In a window-cleaning robot this shaft carries 1.25 N m, 2 N m at peak, from a plastic gear down to a wet scrubbing disc at 28 rpm. Heights are in mm from the top of the disc's hub: the hub reaches down 9.5 to an M3 screw that comes up from below with 4.5 of thread to engage; a washer lies from 0 to 1, a bush of 8 bore from 1 to 9, the gear's hub from 9.4 to 18.5 and a bush of 6 bore from 22.3 to 26.3, under a closed lid. The gear pushes sideways with up to 100 N, the shaft with its gear is lowered in from above and must not pull out downward, and 200,000 are needed a year.

Torque has to enter from one plastic hub and leave through another, so both get a hexagon, 6.5 mm across flats, which spreads the load over six faces. Across its corners the hexagon is 7.5 mm, so the lower one passes through the 8 mm bush from above.

Between them the shaft is round, 7.96 mm, which leaves a shoulder for the gear to sit on. Above the gear a 5 mm groove takes an E-clip, which holds gear and shaft together and keeps the shaft from dropping out. The top runs in its bush at 5.96 mm.

The lower end is wet, so I use stainless steel 304. At 2 N m the bored lower hexagon sees about 40 MPa in shear, which it carries easily. At this volume the shape is headed from wire and the groove rolled. Then the end is tapped M3, 7 mm deep, and the two journals are ground for 0.04 mm of play.

The model, in FreeCAD:

```python
"""Output shaft, upright. Heights here are from the glass; the top of the disc's hub, HUB_TOP, is at z = 18."""

import math
import FreeCAD as App
import Part
from FreeCAD import Vector

GEAR_HUB_Z = (27.4, 36.5)
SHAFT_Z, SHAFT_TOP, SHAFT_HEX, SHAFT_PLAY, SHAFT_THREAD_L, SHAFT_DRILL = 8.5, 43.8, 6.5, 0.04, 7, (2.5, 9.5)
CLIP = (5, 11, 0.7)  # DIN 6799: groove, outside, thickness
LOW_BUSH, LOW_BUSH_Z = (8, 12, 8, 16, 2), 21  # bore, outside, length, flange, its thickness; seat
TOP_BUSH = (6, 9, 4)
THRUST = (8, 14, 1)  # DIN 988
HUB_TOP = LOW_BUSH_Z - LOW_BUSH[4] - THRUST[2]


def rod(d, start, end):
    """A plain round along Z."""
    return Part.makeCylinder(d / 2, end - start, Vector(0, 0, start))


def polar(r, degrees):
    return r * math.cos(math.radians(degrees)), r * math.sin(math.radians(degrees))


def drilled(d, mouth, tip):
    """A hole up along Z that ends in the point of a 118 degree drill."""
    point = Part.makeCone(d / 2, 0, 0.3 * d, Vector(0, 0, tip - 0.3 * d))
    return rod(d, mouth, tip - 0.3 * d).fuse(point)


def hexagon(across, start, end):
    corners = [Vector(*polar(across / math.sqrt(3), 60 * k), start) for k in range(6)]
    return Part.Face(Part.makePolygon(corners + corners[:1])).extrude(Vector(0, 0, end - start))


low, top, clip = (LOW_BUSH[0] - SHAFT_PLAY) / 2, (TOP_BUSH[0] - SHAFT_PLAY) / 2, GEAR_HUB_Z[1]
shaft = hexagon(SHAFT_HEX, SHAFT_Z, HUB_TOP).multiFuse([
    rod(2 * low, HUB_TOP, GEAR_HUB_Z[0]),
    hexagon(SHAFT_HEX, GEAR_HUB_Z[0], clip),
    rod(CLIP[0], clip, clip + CLIP[2] + 0.05),
    rod(2 * top, clip + CLIP[2] + 0.05, SHAFT_TOP - 0.5),
    Part.makeCone(top, top - 0.5, 0.5, Vector(0, 0, SHAFT_TOP - 0.5)),
]).removeSplitter()
shaft = shaft.cut(rod(3, SHAFT_Z, SHAFT_Z + SHAFT_THREAD_L))  # M3
shaft = shaft.cut(drilled(SHAFT_DRILL[0], SHAFT_Z, SHAFT_Z + SHAFT_DRILL[1]))

result = shaft.removeSplitter()
Part.show(result)
```
